Two equal discs meet face to face in a vacuum interrupter, carry 1250 A when closed and take a 25 kA arc when they part. Each seats on the rim of a copper cup, the datum, 46 mm outside and 28 mm inside. Inside the cup a steel strut, 17.9 mm across, ends 2.05 mm below the rim and passes on 2230 N. Together the two discs may burn away by 3 mm. The cup's six slots make an axial magnetic field that must not lag the current, and a shield with a 58 mm bore stands round the discs at high voltage. There is 5 mm of room above the rim. Production takes 60,000 a year.

The face must resist welding and erosion and still conduct, so I take copper-chromium. It is pressed from powder, sintered and turned.

The disc is 46 mm across, flush with the cup, and 5 mm thick, which leaves plenty after its share of the 3 mm wear. A boss of 27.9 mm, 2 mm high, centres it in the cup and comes down to the strut, with a 0.05 mm film of filler between.

A whole disc would carry eddy currents that delay the field. Six slits, 2 mm wide, run from 11 mm off the axis out through the edge. They go straight through, so the press forms them.

The discs touch on a flat 32 mm across. Outside it the face falls away by 1 mm, and a 1.5 mm radius blunts the shoulder against the high field. Tumbling rounds the slits' edges.

CAD program (FreeCAD, mm):

```python
"""Contact disc."""

import FreeCAD as App
import Part
from FreeCAD import Vector

BRAZE_GAP = 0.1  # on the diameter
CONTACT_D = 46
CUP_BORE = 28
SLOTS = 6
DISC_T, DISC_BOSS, DISC_FACE_D, DISC_BEVEL, DISC_R = 5, 2, 32, 1, 1.5
SLIT_W, SLIT_ROOT_D = 2, 22


def rims(part, *places):
    """The round edges at the given (diameter, height) places."""
    return [e for e in part.Edges if isinstance(e.Curve, Part.Circle) for d, z in places
            if abs(2 * e.Curve.Radius - d) < 0.01 and (e.Curve.Center - Vector(0, 0, z)).Length < 0.01]


def disc_slits():
    """Radial slits against eddy currents."""
    r = SLIT_W / 2
    root = SLIT_ROOT_D / 2
    end = CONTACT_D / 2 + SLIT_W  # runs out past the rim
    z = -DISC_BOSS - 1
    arc = Part.Arc(Vector(root + r, r, z), Vector(root, 0, z), Vector(root + r, -r, z)).toShape()
    sides = Part.makePolygon([Vector(root + r, -r, z), Vector(end, -r, z),
                              Vector(end, r, z), Vector(root + r, r, z)])
    profile = Part.Face(Part.Wire([arc] + sides.Edges))
    slit = profile.extrude(Vector(0, 0, DISC_BOSS + DISC_T + 2))
    return [slit.rotated(Vector(0, 0, 0), Vector(0, 0, 1), i * 360 / SLOTS) for i in range(SLOTS)]


disc = Part.makeCylinder(CONTACT_D / 2, DISC_T - DISC_BEVEL)
disc = disc.fuse(Part.makeCone(CONTACT_D / 2, DISC_FACE_D / 2, DISC_BEVEL,
                               Vector(0, 0, DISC_T - DISC_BEVEL))).removeSplitter()
disc = disc.makeFillet(DISC_R, rims(disc, (CONTACT_D, DISC_T - DISC_BEVEL)))
disc = disc.fuse(Part.makeCylinder((CUP_BORE - BRAZE_GAP) / 2, DISC_BOSS,
                                   Vector(0, 0, -DISC_BOSS))).removeSplitter()
disc = disc.cut(disc_slits()).removeSplitter()

result = disc
Part.show(result)
```
